A field robot's wheel is driven by a chain inside an upright leg. This part closes the leg's inner side and carries the far bearings. 40 a year; mud and spray.

Datum: the axle; x across, y up, in mm.

- Bearing cups with 60 mm spigots at (0, 0) and (0, 454), each on three M6 screws on a 74 circle.
- 12 mm thick bars stand along x = ±74, with M6 screws at y = -62, 140 and 310, and at (-74, 490). 5 mm dowels: (-74, 400) and (74, 40).
- End bars cross at y = -85 to -73 and 528 to 540.
- The chain's idler bolt, M16, stands at (-28, 120) and shifts from x = -31 to -4. A long washer under its nut, 92 x 36 x 4 mm, moves with it and keeps mud out of its slot.
- An encoder box, on M6 screws: (±55, -41) and (±55, 71).
- The chain is oiled near y = 300, under a 130 x 120 lid with M6 screws at (0, 350), (±50, 350) and (±50, 250).
- Load: 3.5 kN across the axle's cup.

As it holds bearings, this is half of a gearcase and no mere lid. I make it of 10 mm 6061-T6 plate, 160 x 625 mm, which gives M6 threads enough depth for the cups, the encoder box and the lid. The axle's 3.5 kN presses a 60 mm spigot that enters about 5 mm with some 12 MPa.

The outline is laser-cut. The two 60 mm seats are bored in one set-up, because their distance sets the chain and keeps the shafts parallel. Screws into the bars have 6.6 mm clearance holes; the two dowels then fix the plate where the bearings want it. For that, the loose plate gets only pilots for them: the 5 mm holes, drawn finished here, are drilled and reamed through plate and bars together, once setting rings have centred the plate on both shafts.

A slot 17 mm wide lets the idler's bolt move its 27 mm. The 84 x 70 window for oiling has 12 mm corners and leaves room for the lid's screws and seal all round.

The part in CadQuery (millimetres):

```python
"""Leg cover. Here y is measured from the ground, so the axle, the brief's datum, lies at y = 250."""

import math
import cadquery as cq

TYRE_R = 250
M6 = 6.6
PLATE_T = 12
LEG_T = 10
POD_TOP = 802
LEG_HALF = 80
LEG_FOOT = 165
BAR_T = 12
JACK_Z = 704
IDLER_U = -28
IDLER_Z = 370
IDLER_TRAVEL = (-3, 24)
IDLER_SLOT = 17
HATCH_WINDOW = (84, 70)
HATCH_Z = 550
HATCH_SCREWS = [(u, 50) for u in (-50, 0, 50)] + [(u, -50) for u in (-50, 50)]
LEG_TOP = POD_TOP - PLATE_T
BAR_U = LEG_HALF - BAR_T / 2
BAR_SCREW_Z = (188, 390, 560, 740)
DOWEL_Z = {"long": 650, "short": 290}
BAR_SCREWS = [(-BAR_U, z) for z in BAR_SCREW_Z] + [(BAR_U, z) for z in BAR_SCREW_Z[:3]]
DOWELS, DOWEL_D = [(-BAR_U, DOWEL_Z["long"]), (BAR_U, DOWEL_Z["short"])], 5
CUP_SPIGOT = 60
CUP_PCD = 74
LEG_BOX_Z = 265
LEG_BOX_SCREWS = [(z, u) for z in (-56, 56) for u in (-55, 55)]


def circle_of(diameter, count, start=45, centre=(0, 0)):
    """Points on a bolt circle."""
    turns = [math.radians(start + k * 360 / count) for k in range(count)]
    return [(centre[0] + diameter / 2 * math.cos(t), centre[1] + diameter / 2 * math.sin(t)) for t in turns]


CUP_SCREWS = [p for z in (TYRE_R, JACK_Z) for p in circle_of(CUP_PCD, 3, 90, (0, z))]

window = cq.Workplane("XY").box(*HATCH_WINDOW, 2 * LEG_T).edges("|Z").fillet(12).translate((0, HATCH_Z, 0))

# cover, bars and hatch are bedded in sealant
cover = (
    cq.Workplane("XY")
    .moveTo(0, (LEG_FOOT + LEG_TOP) / 2)
    .rect(2 * LEG_HALF, LEG_TOP - LEG_FOOT)
    .extrude(LEG_T / 2, both=True)
    .edges("|Z")
    .fillet(3)
    .faces(">Z")
    .workplane(origin=(0, 0, LEG_T / 2))
    .pushPoints([(0, TYRE_R), (0, JACK_Z)])
    .hole(CUP_SPIGOT)
    .pushPoints(BAR_SCREWS)
    .hole(M6)
    .pushPoints(CUP_SCREWS + [(u, LEG_BOX_Z + z) for z, u in LEG_BOX_SCREWS] + [(u, HATCH_Z + z) for u, z in HATCH_SCREWS])
    .hole(6)
    .pushPoints(DOWELS)
    .hole(DOWEL_D)
    .pushPoints([(IDLER_U + sum(IDLER_TRAVEL) / 2, IDLER_Z)])
    .slot2D(IDLER_TRAVEL[1] - IDLER_TRAVEL[0] + IDLER_SLOT, IDLER_SLOT)
    .cutBlind(-LEG_T)
    .cut(window)
)

result = cover
```
